Flat electric heating plates lie on the outside of an oven chamber. A plate that lifts off the wall overheats, so each has a brace that presses it down. The datum is the wall's face, midway between two studs.

- The plate is 110 mm wide and 3 mm thick. It runs from −205 to +255 mm along the line of the studs.
- Its terminal box stands on it from +199 to +235 mm and must stay free.
- Two M5 studs stand at ±110 mm and end 20 mm off the wall. Each takes a nut 4.6 mm high with a sprung washer of 9.5 mm, which presses with 300 N. The nut needs its full thread.
- The pressure should spread along and across the plate.
- Soft wool covers everything up to 36 mm off the wall.
- The plate may reach 400 °C. Brace and wall heat up at different rates.
- 9,000 a year: fifteen in an oven.

Two nuts have to press a plate 460 mm long, so the brace must be stiff between and beyond them. It is a channel of 2 mm sheet, 60 mm wide with legs 11 mm high. That makes it more than 25 times as stiff as a flat strip of the same width and thickness. Its two legs stand on the plate and press it along two lines 58 mm apart.

The length of 380 mm ends 9 mm before the terminal box. With the plate under it, the brace's back lies 14 mm off the wall. A nut then ends at 18.6 mm, inside the stud's 20 mm.

The holes are 6.6 mm for 5 mm studs. If the brace is 100 K hotter or colder than the wall, their spans differ by 220 × 17e-6 × 100 = 0.4 mm, which the holes allow. 304 bears 400 °C. A progressive die pierces, cuts and bends the 9,000 a year.

CAD program (CadQuery, mm):

```python
"""Heater brace, drawn upside down: z = 0 is its back, 14 mm off the wall, and +z points to the wall."""

import cadquery as cq

CLEAR = {3: 3.4, 4: 4.5, 5: 5.5, 6: 6.6, 8: 9}
BRACE_L = 380
BRACE_W = 60
BRACE_H = 11
BRACE_T = 2
STUD_SPAN = 220


def channel(l, w, h, t):
    """A U of sheet thickness t along x, its web on the XY plane, bent to the inside radius t."""
    outside = (
        cq.Workplane("XY")
        .box(l, w, h, centered=(True, True, False))
        .edges("|X and <Z")
        .fillet(2 * t)
    )
    inside = (
        cq.Workplane("XY", origin=(0, 0, t))
        .box(l + 2, w - 2 * t, h, centered=(True, True, False))
        .edges("|X and <Z")
        .fillet(t)
    )
    return outside.cut(inside)


brace = (
    channel(BRACE_L, BRACE_W, BRACE_H, BRACE_T)
    .faces("<Z")
    .workplane(origin=(0, 0, 0))
    .rarray(STUD_SPAN, 1, 2, 1)
    .hole(CLEAR[6])
)

result = brace
```
